Where a robot's cables pass from one link to the next they must be held, so that bending and twist stay in the free length. The same holder is wanted at three places.

Datum: the midpoint between two M4 fixing points, 48 mm apart, in line across the cables.
- Two places hold a 30 mm conduit, one holds a 25 mm bundle. Each runs under the holder, square to the line of the screws and through its middle.
- The cables are bound on with nylon ties, 4.8 mm wide and 1 mm thick, that go round them and over the holder.
- At two places the supports are round bosses of 11 mm, and the holder is put in through a hand hole of 64 × 30 mm with 6 mm corners. At the third they are 8 mm spacers.
- The load is the tug of the cables as the robot moves.
- Indoors, with some oil mist. 900 a year.

A flat strip with two holes and two slots is enough, so there is no bend. I laser cut it from 1.5 mm DC01, which needs no tool for 900 a year, and zinc plate it against rust.

It is 60 × 16 mm with 4 mm corners and passes the 64 × 30 mm hand hole flat. Two 4.5 mm holes, 48 mm apart, take the M4 screws.

The slots let one bar serve both bundle sizes. A tie round the 25 mm bundle comes up 12.5 to 13.5 mm from the middle, and round the 30 mm conduit at 15 to 16 mm. Each slot runs from 12.5 to 17.5 mm, so both rise straight. Across the bar the slots are 8 mm, enough for the 4.8 mm tie, and leave 4 mm of metal at each edge. Another 4.25 mm stand between slot and screw hole.

Edges left sharp by the laser would cut into the ties and the cables' jackets as the cables tug. So all edges are rounded by 0.3 mm on both faces, in the slots too, before zinc plating.

The part in CadQuery (millimetres):

```python
"""Tie bar."""

import cadquery as cq

CLEAR = {3: 3.4, 4: 4.5, 5: 5.5, 6: 6.6, 8: 9, 10: 11, 12: 14}
SHEET = 1.52
EDGE_BREAK = 0.3  # all edges are rounded by this much before plating, as ties and cables bear on them
TIE_BAR, TIE_BAR_SCREWS, TIE_SLOT, TIE_SPAN = (60, 16), (-24, 24), (8, 5), 30  # the harness is tied to these bars


def tie_slots():
    return (
        cq.Workplane("XY")
        .rarray(TIE_SPAN, 1, 2, 1)
        .rect(TIE_SLOT[1], TIE_SLOT[0])
        .extrude(SHEET)
        .edges("|Z")
        .fillet(1)
    )


result = (
    cq.Workplane("XY")
    .rect(*TIE_BAR)
    .extrude(SHEET)
    .edges("|Z")
    .fillet(4)
    .faces(">Z")
    .workplane()
    .pushPoints([(x, 0) for x in TIE_BAR_SCREWS])
    .hole(CLEAR[4])
    .cut(tie_slots())
    .faces("|Z")
    .edges()
    .fillet(EDGE_BREAK)
)
```
